This rail joins the two front legs of an outdoor wooden dog kennel and carries the front wall and the front edge of the floor. Datum: middle of its length, top face, front faces of the legs. Sizes in mm.

- Legs: inner faces 350 to each side. Each has two bores for 8 x 35 dowels, 19 deep, 12 behind the front, 10.5 and 24.5 below the top.
- Wall boards stand on top, 6 to 18 behind the front.
- Two door jambs, 24 deep and flush at the front, stand on top. Each has one such bore, 42 and 284 to the right, 12 behind the front.
- A floor ledge lies against the back. Its 3.5 screws project 15, at 105 and 315 to each side, 27.5 below the top.
- The floor starts 25 behind the front. Nothing may hang more than 50 below the top.
- Load: 300 N anywhere along it.
- 10,000 a year.

The rail is a beam 700 long between the legs, drilled on four faces. Planed pine is enough, crosscut and then drilled in a jig.

It is 24 deep: flush with the jambs, three times the dowel's diameter, and 1 clear of the floor. It is 35 high, which leaves 10.5 from each end dowel's centre to the nearer edge.

The weakest section is at the jamb bore near the middle, where an 8 wide hole goes 19 down from the top. There 300 N gives about 52 N m on a section modulus of about 3,600 mm³, so 14 MPa against about 40 for pine.

All dowel holes are 19 deep. Two of them make 38 for a 35 dowel, which leaves 3 for glue. The ledge screws get 2.4 pilots, 15 deep, from the back. The long edges are rounded to 1.5.

CAD program (FreeCAD, mm):

```python
"""Front rail.

The origin is the centre of the bar: mid-length, 17.5 below the top face and 12 behind the front.
x runs to the right, y to the back and z up.
"""

import FreeCAD as App
import Part
from FreeCAD import Vector

LEFT, RIGHT = -1, 1
SIDES = (LEFT, RIGHT)
WIDTH = 770
POST_W = 35
ARRIS = 1.5
SPAN = WIDTH - 2 * POST_W
SILL_Z, RAIL_H, RAIL_D = 110, 35, 24
GROOVE_D = 6
DOWEL_D = 8
DOWEL_HOLE = 19
DOWEL_PITCH = 14
PILOT = {3: 2, 3.5: 2.4}
DOOR_X = 163
DOOR_W = 218
JAMB_W = 30
JAMB_DOWEL_X = (DOOR_W + JAMB_W - GROOVE_D) / 2
SLAT_T = 10
CLEAT_T = 10
LEDGE_H = 15
LEDGE_SCREWS = (-315, -105, 105, 315)
LEDGE_Z = SILL_Z - SLAT_T - CLEAT_T - LEDGE_H / 2

z = SILL_Z - RAIL_H / 2
end_dowels = [Vector(end * SPAN / 2, 0, s * DOWEL_PITCH / 2) for end in SIDES for s in SIDES]
ledge_pilots = [Vector(x, RAIL_D / 2, LEDGE_Z - z) for x in LEDGE_SCREWS]
jamb_dowels = [Vector(DOOR_X + s * JAMB_DOWEL_X, 0, RAIL_H / 2) for s in SIDES]

bar = Part.makeBox(SPAN, RAIL_D, RAIL_H, Vector(-SPAN / 2, -RAIL_D / 2, -RAIL_H / 2))
long_edges = [e for e in bar.Edges if e.BoundBox.XLength > SPAN / 2]
bar = bar.makeFillet(ARRIS, long_edges)

holes = [Part.makeCylinder(DOWEL_D / 2, DOWEL_HOLE, p, Vector(-p.x, 0, 0)) for p in end_dowels]
holes += [Part.makeCylinder(PILOT[3.5] / 2, 15, p, Vector(0, -1, 0)) for p in ledge_pilots]
holes += [Part.makeCylinder(DOWEL_D / 2, DOWEL_HOLE, p, Vector(0, 0, -1)) for p in jamb_dowels]

result = bar.cut(holes)
Part.show(result)
```
